Elastic cords stretched between two side members support the small of a wheelchair rider's back. This is the left-hand member.

- Datum: the middle of an aluminium bow's leg, 31.75 mm wide, which holds this member at mid-height on its inner side.
- The member's axis is 195 mm from the seat's middle.
- Six cords, 8 mm thick, hook in from the inner side. Each hook is 3 mm wire with a toe that needs 9 mm of room behind the wall.
- The outer cords must lie at least 25 mm further back than the middle, over at least 130 mm of height.
- A cord pulls inward with up to 150 N.
- Clothes and hands touch it. A soft plug, as wide as the tube, closes each end and reaches 12 mm in.
- Quantity: 10 a year.

The hooks need a wall to catch and a hollow behind it, which points to a tube. A diameter of 25.4 mm with a 2.2 mm wall leaves 21 mm inside for the toes.

One bend of 76 degrees at a 100 mm radius, with 38 mm straights, forms the lumbar curve. The outer cords come to lie 31 mm behind the middle and 148 mm apart in height.

The 4 mm holes pierce only the inner wall, three above and three below. The innermost are 32 mm from the middle, clear of the bow and its weld. Three cords bend the tube at the bow's edge by 150 × (0.066 + 0.041 + 0.016) = 18 N m, or 22 MPa. The tube is 6061, to weld to the aluminium bow. It is drilled in a jig after bending. The plugs cover the cut ends; the outer holes lie at least 22 mm from these, so that a 9 mm toe stays clear of the plugs.

The model, in CadQuery:

```python
"""Left lumbar tube. The origin is the centre of its lower end, not the bow: the tube's middle, where the bow holds it, lies at (21.2, 0, 99.6),
and the axis there leans 38 degrees from z toward +x. +y is the inner side."""

import math

import cadquery as cq

TUBE_D = 25.4
FRAME_WALL = 2.2
CORD_HOLE = 4
LUMBAR_TURN = 38
LUMBAR_R = 100
FRAME_END = 38
LUMBAR_CORDS = (22, 47, 72, 136, 161, 186)  # along the tube


def bend_point(angle):
    """The point of the bend's centre line after that many degrees, as (x, z)."""
    a = math.radians(angle)
    return LUMBAR_R * (1 - math.cos(a)), FRAME_END + LUMBAR_R * math.sin(a)


path = (
    cq.Workplane("XZ")
    .lineTo(0, FRAME_END)
    .threePointArc(bend_point(LUMBAR_TURN), bend_point(2 * LUMBAR_TURN))
    .polarLine(FRAME_END, 90 - 2 * LUMBAR_TURN)
    .wire()
    .val()
)

tube = cq.Workplane("XY").circle(TUBE_D / 2).circle(TUBE_D / 2 - FRAME_WALL).sweep(path)

cords = [path.positionAt(s / path.Length()) for s in LUMBAR_CORDS]
holes = (
    cq.Workplane("XZ")
    .pushPoints([(p.x, p.z) for p in cords])
    .circle(CORD_HOLE / 2)
    .extrude(-TUBE_D)
)

result = tube.cut(holes)
```
